- First gear of a servo's train, on the motor's shaft.
- Datum: the motor's front face, z = 0.
- Shaft: 1.0 mm, h6, plain, ending at z = 4.25; a pilot round it reaches up to z = 1.0.
- Mating wheel: 52 teeth, module 0.3, shift −0.45, 1.0 wide from z = 2.7 to 3.7, 9.0 away; the ratio is 6.5. It can float up by 0.15.
- Stall torque 26 mN·m; up to 20,300 rpm, with constant reversals.
- The motor is pushed up blind into a 4.0 mm bore with this part already on it.
- Greased. 10,000 needed a year.

Eight teeth of module 0.3 give the ratio; a shift of +0.45 thickens them and matches the wheel. At a 1.2 mm radius, 26 mN·m is only 22 N on the tooth, so I choose 42CrMo4 as sold, and no hardening can distort the bore. The flanks still see about 1,500 MPa at stall, so their wear is to be tested. It is turned from bar, reamed and hobbed.

There is no room for a key or a set screw: the root is 1.92 mm across and the shaft takes 1 mm of it. The pinion is pressed on. Its bore is reamed to 0.985 mm within 0.005 mm, so even the smallest shaft sits 0.004 mm tight. I estimate that this holds about 60 mN·m, to be tested.

For that grip it is 2.4 mm long, though the wheel is only 1 mm wide. It ends flush with the shaft. The tips, 3.24 mm across, have a 0.3 mm chamfer at the front to find the bore.

CAD program (build123d, mm):

```python
"""Motor pinion. Pressed on until it is flush with the shaft's end; its tips are chamfered to find the 4.0 mm bore.
Origin on its end towards the motor, 1.85 mm above the motor's front face"""

import math
from build123d import *

LEAD_IN = 0.3
MESH_1 = (0.3, 8, 52, 0.45, -0.45)
PRESSURE_ANGLE, TOPPING, BACKLASH = 20, 0.05, 0.01  # the tips are turned down by this share of a module; each tooth is thinned by the backlash
MOTOR_PINION_L = 2.4
MOTOR_PINION_PRESS = 0.015
MOTOR_SHAFT_D = 1


def polar(radius, angle):
    return radius * math.cos(math.radians(angle)), radius * math.sin(math.radians(angle))


def pinion_of(mesh):
    """Module, teeth and shift."""
    return mesh[0], mesh[1], mesh[3]


def tip_d(module, teeth, shift):
    return module * (teeth + 2 + 2 * shift - 2 * TOPPING)


def root_d(module, teeth, shift):
    return module * (teeth - 2.5 + 2 * shift)


def gear_outline(module, teeth, shift, tip=None, root=None):
    """Involute teeth with round roots, the first one on +X."""
    tip_r, root_r = (tip or tip_d(module, teeth, shift)) / 2, (root or root_d(module, teeth, shift)) / 2
    alpha, pitch_r, step = math.radians(PRESSURE_ANGLE), module * teeth / 2, 360 / teeth
    base_r = pitch_r * math.cos(alpha)
    thickness = module * (math.pi / 2 + 2 * shift * math.tan(alpha)) - BACKLASH

    def half_angle(radius):
        roll = math.acos(min(base_r / radius, 1))
        return math.degrees(thickness / (2 * pitch_r) + math.tan(alpha) - alpha - math.tan(roll) + roll)

    foot_r = root_r + 0.3 * module
    radii = [foot_r + (tip_r - foot_r) * k / 4 for k in range(5)]
    rising, falling = [polar(r, -half_angle(r)) for r in radii], [polar(r, half_angle(r)) for r in reversed(radii)]
    with BuildLine() as tooth:
        Spline(rising)
        ThreePointArc(rising[-1], (tip_r, 0), falling[0])
        Spline(falling)
        ThreePointArc(falling[-1], polar(root_r, step / 2), polar(foot_r, step - half_angle(foot_r)))
    with BuildSketch() as sketch:
        make_face([edge.rotate(Axis.Z, k * step) for k in range(teeth) for edge in tooth.edges()])
    return sketch.sketch


tip_r = tip_d(*pinion_of(MESH_1)) / 2
with BuildPart() as pinion:
    extrude(gear_outline(*pinion_of(MESH_1)), MOTOR_PINION_L)
    with BuildSketch(Plane.XZ), Locations((tip_r, MOTOR_PINION_L)):
        Rectangle(LEAD_IN * math.sqrt(2), 4 * LEAD_IN, rotation=45)
    revolve(mode=Mode.SUBTRACT)
    Hole((MOTOR_SHAFT_D - MOTOR_PINION_PRESS) / 2)

result = pinion.part
```
